In a robot's wrist one part must do two jobs on one axis: be the journal on which the wrist tilts, and house a fast gear shaft that runs through it.

Datum: the wrist's seat face, z = 0, z outward.
- Wrist: recess 62 mm wide and 6 deep on that face, bore 44 mm below it, eight M3 threads on a 52 mm circle from 22.5°.
- Outer bearing, held by the forearm: 35 x 47 x 7 mm, from z = 22 to 29. A fixed bore of 43 mm lies just before it.
- Shaft: 15 mm, 5,000 rpm, in two bearings 15 x 24 x 5 mm as far apart as possible. A 15 x 22 x 5 mm seal keeps the wrist's grease from a belt pulley that starts at z = 34.
- The shaft's gear ends at z = 0, with a hub 32 mm across.
- Load on the outer bearing: about 540 N.
- 800 a year.

The shaft's bearings must line up with the tilting journal, so all the seats are turned on one piece of C45, which is then blackened.

A 62 mm flange, 6 thick, fills the recess and takes eight M3. Below it a 44 mm spigot, 4 mm long, enters the bore. It is hollowed to 35 mm, which clears the gear's hub by 1.5 mm all round.

Outward the sleeve is 39 mm across, 2 mm clear of the fixed bore, then steps down to the 35 mm journal at z = 22. That step locates the outer bearing.

Inside, one small bearing sits at the flange and the other at the far end, nearly 25 mm apart. The far one lies within the journal, with 5.5 mm of steel between the two bearings. The bore between them is 22 mm. It gives each a shoulder, and is also the seal's seat. The sleeve ends at z = 32, 2 mm short of the pulley.

The model, in build123d:

```python
"""Wrist sleeve."""

import math
from dataclasses import dataclass
from build123d import *

STOCK = 2  # machining stock on castings
FIT = 0.04
LEAD = 0.5  # lead-in chamfer
PITCH = {3: 0.5, 4: 0.7, 5: 0.8, 6: 1, 8: 1.25, 10: 1.5, 12: 1.75, 16: 1.5}
CLEARANCE = {3: 3.4, 4: 4.5, 5: 5.5, 6: 6.6, 8: 9, 10: 11, 12: 13}
CAP_HEAD = {3: (5.5, 2.5), 4: (7, 3), 5: (8.5, 4), 6: (10, 5), 8: (13, 6), 10: (16, 8), 12: (18, 10)}  # ISO 4762: head, key
SUBTRACT = Mode.SUBTRACT
CENTRE = (0, 0)


def spot(side, place, level):
    point = list(place)
    point.insert("XYZ".index(side[1]), level)
    return Vector(*point)


def sign(side):
    return 1 if side[0] == "+" else -1


def facing(side, place=CENTRE, level=0):
    """A frame on that spot whose z points to that side."""
    return Location(Plane(spot(side, place, level), x_dir=spot(side, (1, 0), 0), z_dir=spot(side, CENTRE, sign(side))))


def polar(radius, angle, centre=CENTRE):
    return (centre[0] + radius * math.cos(math.radians(angle)), centre[1] + radius * math.sin(math.radians(angle)))


def bolt_circle(diameter, count, start=0, centre=CENTRE):
    return [polar(diameter / 2, start + 360 * k / count, centre) for k in range(count)]


def corners(half_u, half_v, centre=CENTRE):
    return [(centre[0] + a * half_u, centre[1] + b * half_v) for a, b in ((-1, -1), (1, -1), (1, 1), (-1, 1))]


def rounded_box(u0, v0, u1, v1, radius):
    return [(u, v, radius) for u, v in corners((u1 - u0) / 2 - radius, (v1 - v0) / 2 - radius, ((u0 + u1) / 2, (v0 + v1) / 2))]


def band(circles, inset=0):
    """An outline is a band drawn anticlockwise round circles (u, v, radius); a negative radius is a hollow.
    Gives its arcs, set in by inset, as (centre, radius, first angle, sweep). Straight lines join them."""
    normals = []
    for (u0, v0, r0), (u1, v1, r1) in zip(circles, circles[1:] + circles[:1]):
        normals.append(math.degrees(math.atan2(v1 - v0, u1 - u0) - math.acos((r0 - r1) / math.hypot(u1 - u0, v1 - v0))))
    arcs = []
    for (u, v, r), before, after in zip(circles, normals[-1:] + normals[:-1], normals):
        sweep = (after - before) % 360 if r > 0 else -((before - after) % 360)
        radius, centre = r - inset, (u, v)
        if r > 0 and radius < 1:
            centre, radius = polar((radius - 1) / math.cos(math.radians(sweep / 2)), before + sweep / 2, centre), 1
        arcs.append((centre, radius, before, sweep))
    return arcs


def outline(side, level, circles, inset=0):
    arcs = [[spot(side, polar(r, first + sweep * k / 2, centre), level) for k in range(3)] for centre, r, first, sweep in band(circles, inset)]
    return Wire([edge for arc, after in zip(arcs, arcs[1:] + arcs[:1]) for edge in (Edge.make_three_point_arc(*arc), Edge.make_line(arc[2], after[0]))])


def prism(side, circles, start, end, inset=0):
    return Solid.extrude(Face(outline(side, start, circles, inset)), spot(side, CENTRE, end - start))


def turned(profile, side="+Z", place=CENTRE):
    """A body of revolution from (radius, level) corners."""
    wire = Wire.make_polygon([spot(side, (place[0] + r, place[1]), level) for r, level in profile])
    return Solid.revolve(Face(wire), 360, Axis(spot(side, place, 0), spot(side, CENTRE, 1)))


def stepped(outside, inside=()):
    """A turned profile with lead-in chamfers. outside and inside are (diameter, from, to) steps along z."""
    def run(steps, way):
        points = [p for d, a, b in steps for p in ((d / 2, a), (d / 2, b))]
        out = []
        for k, (r, z) in enumerate(points):
            other = points[k + 1 if k % 2 else k - 1][0] if 0 < k < len(points) - 1 else r - way * 9
            lead = min(LEAD, 0.4 * abs(other - r))
            edge = [(r - way * lead, z), (r, z + (-lead if k % 2 else lead))]
            out += edge[::-1 if k % 2 else 1] if (r - other) * way > 0 else [(r, z)]
        return out
    return run(outside, 1) + (run(inside, -1)[::-1] if inside else [(0, outside[-1][2]), (0, outside[0][1])])


@dataclass(frozen=True)
class Skim:
    """A face, milled flat over a box of (u0, v0, u1, v1)."""
    name: str
    side: str
    level: float
    box: tuple
    stock: float = STOCK + 1

    def solids(self):
        u0, v0, u1, v1 = self.box
        return [prism(self.side, rounded_box(u0 - 9, v0 - 9, u1 + 9, v1 + 9, 1), self.level, self.level + sign(self.side) * 30)]


@dataclass(frozen=True)
class Pocket:
    """An outline sunk from top to floor; width, if given, is how far in from it there is metal."""
    name: str
    side: str
    circles: list
    top: float
    floor: float
    width: float = 0

    def solids(self):
        return [prism(self.side, self.circles, self.floor, self.top + sign(self.side) * 3)]


@dataclass(frozen=True)
class Bore:
    """A round seat from top to floor, with a lead-in; cored is the diameter that is open before it."""
    name: str
    side: str
    place: tuple
    d: float
    top: float
    floor: float
    cored: float = 0
    lead: float = LEAD

    def solids(self):
        way, r = sign(self.side), self.d / 2
        mouth = [(r, self.top - way * self.lead), (r + self.lead, self.top)] if self.lead else [(r, self.top)]
        return [turned([(0, self.floor), (r, self.floor), *mouth, (0, self.top)], self.side, self.place)]


@dataclass(frozen=True)
class Spigot:
    """A round outside, from top down to floor, with a lead-in."""
    name: str
    side: str
    place: tuple
    d: float
    top: float
    floor: float
    width: float = 16

    def solids(self):
        way, r = sign(self.side), self.d / 2
        return [turned([(r, self.floor), (r + self.width, self.floor), (r + self.width, self.top), (r - LEAD, self.top), (r, self.top - way * LEAD)], self.side, self.place)]


@dataclass(frozen=True)
class Holes:
    """Holes that start at level: "drill", "ream" or "tap" (d is then the thread). sink is a counterbore (diameter, height) above level."""
    name: str
    side: str
    places: list
    level: float
    kind: str
    d: float
    depth: float
    sink: tuple = ()
    runout: float = 1  # drilled beyond the reach of a reamer or a tap
    swing: float = 0  # degrees that a jig's holes are turned about the piece's y axis

    @property
    def drill(self):
        return {"tap": round((self.d - PITCH.get(self.d, 0)) / 0.05) * 0.05, "ream": self.d - 0.2, "drill": self.d}[self.kind]

    @property
    def drilled(self):
        return self.depth + {"tap": max(2.5 * PITCH.get(self.d, 0), self.runout), "ream": self.runout, "drill": 0}[self.kind]

    def solid(self):
        r, core = self.d / 2, self.drill / 2
        mouth = [(0, self.sink[1]), (self.sink[0] / 2, self.sink[1]), (self.sink[0] / 2, 0)] if self.sink else [(0, 0)]
        if not self.depth:
            return turned([*mouth, (0, 0)])
        step = [(core, -level) for level in sorted({self.depth, self.drilled}) if core < r]
        return turned([*mouth, (r, 0), (r, -self.depth), *step, (0, -self.drilled - core * math.tan(math.radians(20)))])

    def frames(self, lift=0):
        return [Rot(0, self.swing, 0) * facing(self.side, place, self.level + sign(self.side) * lift) for place in self.places]

    def solids(self):
        hole = self.solid()
        return [frame * hole for frame in self.frames()]

    def threads(self):
        return [{"male": False, "d": self.d, "pitch": PITCH[self.d], "from": list(f.position), "to": list((f * Pos(0, 0, -self.depth)).position)} for f in self.frames()]


def machine(cuts):
    """Takes the features from the piece that is being built: faces, then seats, then holes."""
    for kinds in ((Skim, Pocket, Spigot), Bore, Holes):
        if tools := [solid for cut in cuts if isinstance(cut, kinds) for solid in cut.solids()]:
            add(tools, mode=SUBTRACT)


def through(name, places, level, screw, length, sink=0):
    return Holes(name, "+Z", places, level - sink, "drill", CLEARANCE[screw], length - sink + 1, (CAP_HEAD[screw][0] + 0.5 + 0.5 * (screw > 3), sink + 0.5) if sink else ())


SMALL_BEARING = (35, 47, 7)
J5_OUTPUT_D = 62
SLEEVE_BOLTS = bolt_circle(52, 8, 22.5)
MITRE_ROOM = 44


@dataclass(frozen=True)
class Round:
    """A turned piece: (diameter, from, to) steps outside and inside, and what is milled or drilled afterwards."""
    outside: list
    inside: list = ()
    cuts: list = ()

    def profile(self):
        return stepped(self.outside, self.inside)


TIGHT = 0.01  # a k5 shaft, or the seat of the smallest bearings
MITRE_BEARING = (15, 24, 5)
MITRE_SEAL = (15, 22, 5)
MITRE_BEARING_LEVELS = (2.5, 27)
WRIST_SLEEVE = Round([(MITRE_ROOM - FIT, -4, 0), (J5_OUTPUT_D - FIT, 0, 6), (39, 6, 22), (SMALL_BEARING[0] + TIGHT, 22, 32)],
                     [(35, -4, 2), (MITRE_BEARING[1] - TIGHT, 2, MITRE_BEARING_LEVELS[0] + MITRE_BEARING[2]), (MITRE_SEAL[1], MITRE_BEARING_LEVELS[0] + MITRE_BEARING[2], MITRE_BEARING_LEVELS[1]),
                      (MITRE_BEARING[1] - TIGHT, MITRE_BEARING_LEVELS[1], 32)], [through("Screw holes", SLEEVE_BOLTS, 6, 3, 6)])
shape = WRIST_SLEEVE

with BuildPart() as piece:
    with BuildSketch(Plane.XZ):
        Polygon(*shape.profile(), align=None)
    revolve(axis=Axis.Z)
    machine(shape.cuts)

result = piece.part
```
